- Job: locks a screwdriver bit by keeping a ball in the bit's neck, and frees it when pushed back with two fingers, at no more than 10 N.
- Datum: the spindle's nose face, distances rearward.
- Spindle: 7.95 mm barrel. A wire ring at 2.2 mm, 0.8 mm wire and 8.8 mm across, is the forward stop. A collar of 11.6 mm at 16.2 mm is the rear stop.
- Ball: 2 mm, at 4.5 mm. Locked, its centre is 2.9 mm off the axis; the bit comes out once it can move to 3.5 mm.
- Spring on the collar: 10 mm outside, 13 mm free, 0.6 mm wire, five coils in all, 0.53 N/mm.
- A fixed guard with a 12.5 mm bore covers everything behind 7.5 mm.
- Turns at up to 3,000 rpm; handled many times a day, often roughly.
- 1,500 a year.

The ball rubs on this sleeve at every bit change, so it is C45, turned from both ends, hardened, ground on its land and bright plated.

The land is an 8 mm bore, 5.9 mm long. It holds the ball in, and it guides the sleeve on the barrel well enough that a push on one side of the rim does not cock it. Ahead of it the bore opens to 9.6 mm through a 45° ramp. Pushed back 3 mm, that relief lies over the ball and lets its centre out to 3.8 mm. The same ramp rests on the wire ring as the forward stop.

At the rear a pocket 10.4 mm wide and 4.2 mm deep takes the spring: 3 N locked, 4.7 N pushed in. Its five coils are 3 mm high when solid, so the sleeve's end meets the collar first.

With 12 mm outside it runs 0.25 mm clear of the guard, and 6.8 mm of it is in reach when locked, 3.8 mm when pushed in.

CAD program (build123d, mm):

```python
"""Release sleeve. z runs rearward from its front end, which lies 0.7 mm behind the spindle's nose face when locked."""

import math
from build123d import *

EDGE, LEAD_IN = 0.3, 0.5
RING_WIRE = 0.8
RING_AT = 2.2
SLEEVE_D, SLEEVE_SETBACK = 12, 0.7
SLEEVE_L = 12.5
SLEEVE_BORE, SLEEVE_RELIEF_D, SPRING_ROOM_D, SPRING_ROOM_L = 8, 9.6, 10.4, 4.2
SLEEVE_LAND_AT = RING_AT - SLEEVE_SETBACK + RING_WIRE / math.sqrt(2)  # the 45 degree ramp rests on the wire ring
UP = (Align.CENTER, Align.CENTER, Align.MIN)
DOWN = (Align.CENTER, Align.CENTER, Align.MAX)


def circle_at(part, d, z):
    return [e for e in part.edges().filter_by(GeomType.CIRCLE) if abs(2 * e.radius - d) < 0.01 and (e.arc_center - Vector(0, 0, z)).length < 0.01]


ramp = (SLEEVE_RELIEF_D - SLEEVE_BORE) / 2
with BuildPart() as sleeve:
    Cylinder(SLEEVE_D / 2, SLEEVE_L, align=UP)
    Hole(SLEEVE_BORE / 2)  # the land that holds the ball in the bit's neck
    Cylinder(SLEEVE_RELIEF_D / 2, SLEEVE_LAND_AT - ramp, align=UP, mode=Mode.SUBTRACT)  # frees the ball
    with Locations((0, 0, SLEEVE_LAND_AT)):
        Cone(SLEEVE_RELIEF_D / 2, SLEEVE_BORE / 2, ramp, align=DOWN, mode=Mode.SUBTRACT)
    with Locations((0, 0, SLEEVE_L)):
        Cylinder(SPRING_ROOM_D / 2, SPRING_ROOM_L, align=DOWN, mode=Mode.SUBTRACT)
    chamfer(circle_at(sleeve, SLEEVE_D, 0), LEAD_IN)
    chamfer(circle_at(sleeve, SLEEVE_BORE, SLEEVE_L - SPRING_ROOM_L), EDGE)

result = sleeve.part
```
